On a saw's control plate sits a bought start-stop switch. We need a surround that makes the stop button easy to hit and the start button hard to press by accident. The surround sits on a flat seat of 48 × 32 mm, under the switch's bezel, which is 43.2 × 27 mm and 3.5 mm thick. Below the bezel the switch has a step of 41.4 × 24.8 mm, 1.5 mm deep, which stands on the plate round its 40 × 24 mm opening, and the bezel's pull against the plate is all that holds the surround. The buttons are 16 × 18 mm, centred 10 mm either side of the middle along the length. Above the underside of the bezel, stop stands 11 mm high and start 7 mm. Mains voltage is close by. We make 20,000 saws a year.

The two buttons need opposite treatment, so the rim slopes. Measured from the seat, stop's top is at 12.5 mm and the rim beside it is only about 7 mm high, so a palm reaches it first. Start's top is at 8.5 mm, and the rim climbs past it from 8 to 13 mm, which sinks the button about 2 mm at its middle. The end wall next to start is cut down to 6 mm so that a fingertip can still get in.

The floor is 1.3 mm thick, with a 41.6 × 25 mm opening round the switch's step. The bezel clamps the floor to the plate, so there are no screws. A plain floor of 1.5 mm, the depth of the step, wouldn't be clamped: the step would land on the plate just as the bezel met the floor, so nothing would be squeezed, and a floor moulded 0.1 mm thin would leave the surround 0.1 mm loose. So the floor stands on six pointed pips, 0.4 mm high, on its underside close to the opening, three beneath each long edge of the bezel. The bezel squashes them by 0.2 mm as the switch is pressed in, or by 0.1 mm if the floor is moulded 0.1 mm thin. The 0.2 mm left under the floor gives the squashed tips room, so the step still lands on the plate and the switch's catches snap in. The recess leaves about 0.2 mm round the bezel.

It is moulded in yellow ABS V0, because it touches a mains switch. Outside faces have 3° of draft and the recess 1°, and everything draws straight up.

CAD program (OpenSCAD, mm):

```openscad
// Switch guard.

$fn = 96;

length = 48;
width = 32;
rim_top = 13;
underside = 0.2;
pip_height = 0.4;
eps = 0.01;

// rounded rectangle that narrows by taper degrees over its depth
module rounded_rect(width, height, r, depth, taper) {
    hull()
        for (x = [-1, 1], y = [-1, 1])
            translate([x * (width / 2 - r), y * (height / 2 - r), 0])
                cylinder(h = depth, r1 = r, r2 = r - depth * tan(taper));
}

// the same with sharp corners
module tapered_rect(width, height, depth, taper) {
    inset = 2 * depth * tan(taper);
    linear_extrude(height = depth, scale = [1 - inset / width, 1 - inset / height])
        square([width, height], center = true);
}

module body() {
    rounded_rect(length, width, 2, 14, 3);
}

// side view of the rim: stop toward -X, start toward +X
// z = 0 is the seat; the underside stays 0.2 above it
module profile() {
    rotate([90, 0, 0])
        linear_extrude(height = 34, center = true)
            polygon([
                [-25, underside], [25, underside], [25, rim_top],
                [17, rim_top], [2, 8], [-25, 6]
            ]);
}

module pocket() {
    translate([0, 0, 14])
        mirror([0, 0, 1])
            rounded_rect(44, 27.8, 1, 12.5, 1);
}

module notch() {
    translate([20, 0, 14])
        mirror([0, 0, 1])
            tapered_rect(10, 27, 8, 3);
}

module opening() {
    linear_extrude(height = 2)
        square([41.6, 25], center = true);
}

// crush pips under the bezel's long edges, drawn as moulded: the bezel squashes them by 0.2
module pip() {
    // the cone runs on into the body by eps
    translate([0, 0, underside - pip_height])
        cylinder(h = pip_height + eps, r1 = 0, r2 = 0.4 + eps);
}

module pips() {
    for (x = [-18, 0, 18], y = [-13, 13])
        translate([x, y, 0])
            pip();
}

module switch_guard() {
    difference() {
        intersection() {
            body();
            profile();
        }
        pocket();
        notch();
        opening();
    }
    pips();
}

switch_guard();
```
